Design the bracket that holds two servos square to each other in a walking rover's hip. 60 a year.

Datum: the upright swing axis at the lift axis's height; x outward, y toward the leg.

- Swing servo: output up, on the datum axis; ears' undersides at z 14.9; long end toward −y.
- Lift servo: output toward +y, at x 24, z 0; ears' undersides at y −3.6; long end up.
- Each case is 40.4 × 20 mm and reaches 26.7 mm below its ears. The output is 10.1 mm from the near end, where the lead leaves through a boot, 4.4 mm wide, that stands 1.5 mm out. Ear holes are 4.4 mm, on 49.5 × 10 mm.
- Opposite each output, and in line with it, sits a flanged bush, 3 × 4.5 × 3 mm. The flanges' outer faces are at z −15.3 and y −33.8. A 2.94 mm pin runs in each bush, and the pin's nut stands 0.5 mm beyond the flange.

The lower bush takes up to 20 N sideways, when a foot catches. The hip swings from −30 to 75°, and both leads must leave near the swing axis. Some hips carry a sensor board behind the lift servo's upper ears, held by a 2.2 mm tapping screw at x 24, z 34.9.

The difficulty is alignment: ear holes of 4.4 mm let a servo wander, yet its output must line up with a bush 40 mm away. So each screw hole stands in a tapered spigot, 4.4 mm at its foot, that fills the ear's hole. The far pair have flats, which leave play along the case only. The bush seats are printed at 4.4 mm and reamed to 4.5 in a jig that sits on the spigots.

A 3 mm spine runs between the servos, 0.5 mm from each case. Posts 6.5 mm deep carry the ears, and a 2.25 mm lug behind each case holds its bush. Seats face two directions at right angles, which suits printing in PA12 powder.

Each near post has a notch, 5 mm wide and 3.5 deep, so that the lead passes as the servo goes in. A 6 mm eye, 15 mm inboard of the swing axis, guides both leads; its 1.6 mm slit lets them in from the side. One more pilot hole takes the sensor board's screw.

The part in FreeCAD (millimetres):

```python
"""Hip carrier. Holds the two servos square to each other, with a bush opposite each output."""

import FreeCAD as App
import Part
from FreeCAD import Vector

LIFT_OUT = 24  # swing axis to lift axis
SIDES = (-1, 1)
PILOT = {1.7: 1.3, 2.2: 1.7}  # core hole for each tapping screw
SERVO_L, SERVO_W, SERVO_UP, SERVO_DOWN = 40.4, 20, 10, 26.7
SERVO_AXIS = 10.1  # output from the nearer end
SERVO_MID = SERVO_L / 2 - SERVO_AXIS
EAR_HOLE = 4.4
EAR_PITCH = 49.5
EAR_ACROSS = 10
EAR_NEAR, EAR_FAR = EAR_PITCH / 2 - SERVO_MID, EAR_PITCH / 2 + SERVO_MID
SWING_SEAT = 14.9  # height of the swing servo's ears
LIFT_SEAT = -3.6  # y of the lift servo's ears
SERVO_PLAY = 0.5  # between a servo's case and its carrier
SPINE_IN, SPINE_T = SERVO_W / 2 + SERVO_PLAY, 3
POST_DEEP, POST_R = 6.5, 3
LEAD_NOTCH = (5, 3.5)  # in each near post: boot and lead pass as the servo goes in
SPIGOT_H, SPIGOT_TIP, SPIGOT_BORE, SPIGOT_FLATS = 2, 4, 2.3, 3.9  # fill the ear holes, and so put the output on the bush's axis
BUSH_D = 4.5
BUSH_L = 3
BUSH_FLANGE_T = 0.75
BUSH_SEAT = BUSH_D - 0.1  # as printed; it is reamed H7 in a jig that sits on the spigots
LUG_T, LUG_R = BUSH_L - BUSH_FLANGE_T, 6
LUG_FACE = SERVO_DOWN + SERVO_PLAY + LUG_T  # from the ears' underside
EYE_AT, EYE_BORE, EYE_WALL, EYE_H, EYE_SLIT = (-15, -3.5), 6, 1.5, 4, 1.6  # guides both servo leads near the swing axis


def plane(origin, x_dir, z_dir):
    """Placement of a plane from its origin, x direction and normal."""
    x_dir, z_dir = Vector(*x_dir), Vector(*z_dir)
    return App.Placement(Vector(*origin), App.Rotation(x_dir, z_dir.cross(x_dir), z_dir, "ZXY"))


def prism(points, height):
    """A polygon in XY, extruded up."""
    corners = [Vector(x, y, 0) for x, y in points]
    return Part.Face(Part.makePolygon(corners + corners[:1])).extrude(Vector(0, 0, height))


def rounded_box(length, width, height, radius, x, y):
    """A box centred on x, y, with its upright edges rounded."""
    box = Part.makeBox(length, width, height, Vector(x - length / 2, y - width / 2, 0))
    upright = [e for e in box.Edges if abs(e.CenterOfMass.z - height / 2) < 0.01]
    return box.makeFillet(radius, upright)


def ear_post(near, far, hole, toward):
    """A post under a servo's ear: from the spine at near to beyond the far screw. toward: the way from its holes to the case."""
    case = hole + toward * (EAR_PITCH / 2 - SERVO_L / 2 - SERVO_PLAY)
    outer = hole - toward * POST_R
    post = prism([(near, case), (far, case), (far, outer), (near, outer)], POST_DEEP)
    corner = Vector(far, outer, POST_DEEP / 2)
    return post.makeFillet(POST_R, [e for e in post.Edges if e.CenterOfMass.distanceToPoint(corner) < 0.01])


def ear_spigot(flats):
    """Tapers up into an ear's hole. The far pair have flats, which leave play along the case only."""
    spigot = Part.makeCone(EAR_HOLE / 2, SPIGOT_TIP / 2, SPIGOT_H)
    if flats:
        spigot = spigot.common(Part.makeBox(SPIGOT_FLATS, 2 * EAR_HOLE, SPIGOT_H, Vector(-SPIGOT_FLATS / 2, -EAR_HOLE, 0)))
    return spigot.cut(Part.makeCylinder(SPIGOT_BORE / 2, SPIGOT_H))


spine_out, reach = SPINE_IN + SPINE_T, EAR_ACROSS / 2 + POST_R
floor, back = SWING_SEAT - LUG_FACE, LIFT_SEAT - LUG_FACE
post_low, post_back = SWING_SEAT - POST_DEEP, LIFT_SEAT - POST_DEEP
spine = [
    (back, -LUG_R), (post_back - 4, -LUG_R - 2), (post_back, -EAR_NEAR - POST_R), (LIFT_SEAT, -EAR_NEAR - POST_R), (LUG_R, floor), (LUG_R, 0),
    (EAR_NEAR, post_low), (EAR_NEAR, SWING_SEAT), (LUG_R, SWING_SEAT), (LIFT_SEAT, SWING_SEAT + SERVO_UP), (LIFT_SEAT, EAR_FAR + POST_R),
    (post_back, EAR_FAR + POST_R), (post_back - 4, SWING_SEAT + 4), (back + 4, SWING_SEAT), (-EAR_FAR - POST_R, SWING_SEAT), (-EAR_FAR - POST_R, post_low),
]
seats = plane((0, 0, SWING_SEAT), (0, 1, 0), (0, 0, 1)), plane((LIFT_OUT, LIFT_SEAT, 0), (0, 0, -1), (0, 1, 0))
spigots = {EAR_NEAR: ear_spigot(flats=False), -EAR_FAR: ear_spigot(flats=True)}

carrier = prism(spine, SPINE_T)
carrier = carrier.cut(rounded_box(17, 13, SPINE_T, 4, -22, 4))
slot = Part.Wire([
    Part.LineSegment(Vector(5, -8, 0), Vector(5, 8, 0)).toShape(),
    Part.Arc(Vector(5, 8, 0), Vector(0, 13, 0), Vector(-5, 8, 0)).toShape(),
    Part.LineSegment(Vector(-5, 8, 0), Vector(-5, -8, 0)).toShape(),
    Part.Arc(Vector(-5, -8, 0), Vector(0, -13, 0), Vector(5, -8, 0)).toShape(),
])
carrier = carrier.cut(Part.Face(slot).extrude(Vector(0, 0, SPINE_T)).translated(Vector(-3.5, 3, 0)))
carrier = carrier.transformed(plane((SPINE_IN, 0, 0), (0, 1, 0), (1, 0, 0)).toMatrix())

# Posts under the swing servo's ears and behind the lift servo's
posts = []
for y, toward in ((EAR_NEAR, -1), (-EAR_FAR, 1)):
    posts.append(ear_post(SPINE_IN, -reach, y, toward).translated(Vector(0, 0, post_low)))
behind = plane((0, LIFT_SEAT, 0), (1, 0, 0), (0, -1, 0))
for z, toward in ((-EAR_NEAR, 1), (EAR_FAR, -1)):
    posts.append(ear_post(spine_out, LIFT_OUT + reach, z, toward).transformed(behind.toMatrix()))
carrier = carrier.fuse(posts).removeSplitter()

# For each servo: four screw holes with their spigots, and the notch for its lead
pilot = Part.makeCylinder(PILOT[2.2] / 2, POST_DEEP, Vector(0, 0, -POST_DEEP))
notch = rounded_box(2 * LEAD_NOTCH[1], LEAD_NOTCH[0], POST_DEEP, 1, SERVO_AXIS + SERVO_PLAY, 0).translated(Vector(0, 0, -POST_DEEP))
for seat in seats:
    for x, spigot in spigots.items():
        for side in SIDES:
            at = (seat * App.Placement(Vector(x, side * EAR_ACROSS / 2, 0), App.Rotation())).toMatrix()
            carrier = carrier.cut(pilot.transformed(at)).fuse(spigot.transformed(at))
    carrier = carrier.cut(notch.transformed(seat.toMatrix()))
carrier = carrier.cut(Part.makeCylinder(PILOT[2.2] / 2, POST_DEEP, Vector(LIFT_OUT, post_back, EAR_FAR), Vector(0, 1, 0)))  # for the proximity board

# An arm from the near post, with a slit eye for the leads
case = SERVO_AXIS + SERVO_PLAY
eye = Vector(*EYE_AT, 0)
arm = prism([(-EAR_ACROSS / 2 - 2.5, case), (-SPINE_IN, case), (-SPINE_IN, EYE_AT[1]), (-SPINE_IN - SPINE_T, EYE_AT[1]), (-SPINE_IN - SPINE_T, case), (-reach, EAR_NEAR), (-EAR_ACROSS / 2 - 2.5, EAR_NEAR)], EYE_H)
arm = arm.fuse(Part.makeCylinder(EYE_BORE / 2 + EYE_WALL, EYE_H, eye)).removeSplitter()
arm = arm.cut(Part.makeCylinder(EYE_BORE / 2, EYE_H, eye))
arm = arm.cut(Part.makeBox(EYE_BORE, EYE_SLIT, EYE_H, eye - Vector(EYE_BORE, EYE_SLIT / 2, 0)))
carrier = carrier.fuse(arm.translated(Vector(0, 0, post_low)))

# A lug behind each servo, with the H7 seat of a 3 x 4.5 flanged bush; the pin's nut keeps the bush in
for face, spine_x in ((plane((0, 0, floor), (1, 0, 0), (0, 0, 1)), SPINE_IN), (plane((LIFT_OUT, back, 0), (-1, 0, 0), (0, 1, 0)), LIFT_OUT - spine_out)):
    end = Part.Arc(Vector(0, LUG_R, 0), Vector(-LUG_R, 0, 0), Vector(0, -LUG_R, 0)).toShape()
    sides = Part.makePolygon([Vector(0, -LUG_R, 0), Vector(spine_x, -LUG_R, 0), Vector(spine_x, LUG_R, 0), Vector(0, LUG_R, 0)])
    lug = Part.Face(Part.Wire([end] + sides.Edges)).extrude(Vector(0, 0, LUG_T))
    lug = lug.cut(Part.makeCylinder(BUSH_SEAT / 2, LUG_T))
    lug = lug.cut(Part.makeCone(BUSH_SEAT / 2 + 0.3, BUSH_SEAT / 2, 0.3))
    carrier = carrier.fuse(lug.transformed(face.toMatrix()))

result = carrier.removeSplitter()
Part.show(result)
```
